This arm carries the cutter head of a dredging robot from its pivot, and one on each side also closes the suction duct between them, 320 mm wide. From the pivot's axis: the hood, 122 mm in outer radius, has its axis 568 mm ahead and 140 below; the pump's deck has its top face 73 below; the underside of the duct's floor runs from 462 ahead and 205 below, up at 10 degrees, to 20 ahead and 127 below. The pivot's bush sits in a steel boss 44 mm across. If the head snags while lifting, the pivot pushes forward on each arm with about 15 kN. Sludge flows along the inner face. Make 120 a year.

One flat plate can be both lever and duct wall, which saves a separate side and its seams. I laser-cut it from 10 mm S355; being flat, the same blank serves left and right.

The top edge lies level with the deck's top. The lower edge follows the floor's slope 5 mm below its underside, which leaves a ledge for the weld. The front is cut to the hood's 122 mm radius and welded along it.

The neck, where the arm rises to the pivot, is 100 mm wide at deck height, and 15 kN on a 73 mm lever bends it with 1,095,000 / (10 x 100² / 6) = 66 MPa. The weak place is just ahead of it, where the plate is only 73 mm deep and its middle lies 109 mm below the pivot. There 15 kN bends it with 1,635,000 / (10 x 73² / 6) = 184 MPa and presses it with 15,000 / (10 x 73) = 21 MPa. That makes 205 MPa at the top edge, without counting on the duct's floor; S355 yields at 355 MPa, so the arm holds with a factor of 1.7. A 30 mm radius eases the inner corner there. Round the pivot the radius is 32 mm, which leaves about 10 mm outside the 44.2 mm hole for the boss. The arm has no bolt holes to clamp it by on a mill, so its free edges are broken 0.3 mm on a belt grinder.

The part in CadQuery (millimetres):

```python
"""Lift arm."""

from math import acos, atan2, cos, degrees, hypot, radians, sin, tan
import cadquery as cq

EDGE_BREAK = 0.3  # on the plates' cut edges that a hand meets
CHEEK_T = 10
BOSS_D = 44
PIVOT = (-30, 245)
AUGER, HEAD_TILT = (-628, 101), 8
HOOD_R = 122
HOOD_CENTRE = 30
DECK_Z = 172
DUCT_T = 4
DUCT_REAR = -50
DUCT_SLOPE = 10


def polar(radius, angle, centre=(0, 0)):
    return centre[0] + radius * cos(radians(angle)), centre[1] + radius * sin(radians(angle))


def ear(radius, *corners):
    """An outline that leaves a circle round the origin, runs anticlockwise through the corners and returns."""
    leave, meet = (degrees(atan2(y, x) + way * acos(radius / hypot(x, y))) for (x, y), way in ((corners[0], -1), (corners[-1], 1)))
    middle = meet + (leave - meet) % 360 / 2
    return (
        cq.Workplane("XY")
        .polyline([polar(radius, leave), *corners, polar(radius, meet)])
        .threePointArc(polar(radius, middle), polar(radius, leave))
        .close()
    )


HOOD_AXIS = polar(HOOD_CENTRE, HEAD_TILT, AUGER)
DUCT_LIP = polar(DUCT_T, DUCT_SLOPE - 90, polar(HOOD_R, -30, HOOD_AXIS))
DUCT_RUN = DUCT_REAR - DUCT_LIP[0]
DUCT_KNEE = DUCT_LIP[1] + DUCT_RUN * tan(radians(DUCT_SLOPE))


def from_point(origin, *points):
    return [(y - origin[0], z - origin[1]) for y, z in points]


keel = 5 / cos(radians(DUCT_SLOPE))
nose = polar(-20, DUCT_SLOPE, (DUCT_LIP[0], DUCT_LIP[1] - keel))
heel = polar(22, DUCT_SLOPE, (DUCT_REAR, DUCT_KNEE - keel))
corners = from_point(PIVOT, (-115, DECK_Z), (nose[0], DECK_Z), nose, heel)
hood = from_point(PIVOT, HOOD_AXIS)

# also the side of the suction duct
result = (
    ear(32, *corners)
    .extrude(CHEEK_T)
    .edges(cq.selectors.NearestToPointSelector((*corners[0], CHEEK_T / 2)))
    .fillet(30)
    .edges(cq.selectors.NearestToPointSelector((*corners[-1], CHEEK_T / 2)))
    .fillet(14)
    .faces("<Z or >Z")
    .edges()
    .chamfer(EDGE_BREAK)
    .cut(cq.Workplane("XY").pushPoints(hood).circle(HOOD_R).extrude(CHEEK_T))
    .cut(cq.Workplane("XY").circle((BOSS_D + 0.2) / 2).extrude(CHEEK_T))
)
```
